Three small motors in our robot arm drive toothed belts, and each needs a mount by which a fitter can set the belt's tension. One design for all three, so 1,200 a year.

From the motor's axis: the motor has a 60 mm square flange, a 50 mm spigot 3 mm high, and four 5.5 mm holes on a 70 circle. It hangs in a window of the casting, 64 mm high, with its shaft pointing out toward you. The casting offers two M5 threads, 38 mm above and below the axis, at right angles to the belt. The motor must be able to move 1.5 mm either way along the belt.

It weighs up to 1.6 kg, and the belt pulls with up to 400 N. The place is dry and under a cover.

A flat plate across the window is enough. The motor screws to its back, and the plate slides on the casting. I make it of 6 mm S235, which gives the motor's four M5 screws 1.2 diameters of thread, so no nuts are needed in a tight place.

The body is 59.4 mm square, just inside the motor's own outline. Two ears reach out to 45 mm and overlap the casting by 13 mm above and below the window. Each has a slot 5.5 wide with 3 mm of travel, which is the 1.5 either way. Two M5 screws at 9.6 kN each hold 2 × 9.6 × 0.12 = 2.3 kN by friction, well over the belt's pull. They need washers to bridge the slots.

The centre hole is 50.3 mm, so the spigot drops in freely. The outline, the hole and the slots are laser cut, then the threads are made, and the plate is tumbled and zinc plated.

The part in OpenSCAD (millimetres):

```openscad
// Motor plate.

$fn = 128;

SPIGOT = 50;         // the servo's spigot
BOLT_CIRCLE = 70;    // the servo's bolts
SCREW = 5;
CLEARANCE = 5.5;     // for M5
PLATE_T = 6;
PLATE_BOLTS = [[0, 38], [0, -38]];
TENSION = 1.5;       // a motor plate slides so far either way
eps = 0.01;

// The upper half of the plate's outline: x, y and the corner's radius
HALF = [[29.7, 29.7, 5], [14, 32, 2], [10, 45, 4], [-10, 45, 4], [-14, 32, 2], [-29.7, 29.7, 5]];

// An outline that is symmetric about its first axis, from its upper half.
function mirrored(half) = concat(half, [for (i = [len(half) - 1 : -1 : 0]) [half[i].x, -half[i].y, half[i].z]]);

function xy(p) = [p.x, p.y];
function unit(v) = v / norm(v);

// The arc that rounds the corner p between its neighbours a and b
function arc(a, p, b, r, steps = 24) =
    let (
        u = unit(a - p),
        v = unit(b - p),
        half_angle = acos(u * v) / 2,
        centre = p + unit(u + v) * r / sin(half_angle),
        first = p + u * r / tan(half_angle) - centre,
        start = atan2(first.y, first.x),
        sweep = sign(cross(p - a, b - p)) * (180 - 2 * half_angle)
    )
    [for (k = [0 : steps]) let (t = start + sweep * k / steps) centre + r * [cos(t), sin(t)]];

// A polygon; a point's third number rounds that corner.
module outline(points) {
    n = len(points);
    polygon([
        for (i = [0 : n - 1])
            each arc(xy(points[(i + n - 1) % n]), xy(points[i]), xy(points[(i + 1) % n]), points[i].z)
    ]);
}

module slot(length, d) {
    hull()
        for (x = [-length / 2, length / 2])
            translate([x, 0])
                circle(d = d);
}

module plate() {
    difference() {
        linear_extrude(PLATE_T)
            outline(mirrored(HALF));

        translate([0, 0, -eps])
            linear_extrude(PLATE_T + 2 * eps) {
                circle(d = SPIGOT + 0.3);

                // the slots that tension the belt
                for (p = PLATE_BOLTS)
                    translate(p)
                        slot(2 * TENSION, CLEARANCE);

                // the tapped holes for the servo
                for (angle = [45 : 90 : 315])
                    rotate(angle)
                        translate([BOLT_CIRCLE / 2, 0])
                            circle(d = SCREW);
            }
    }
}

plate();
```
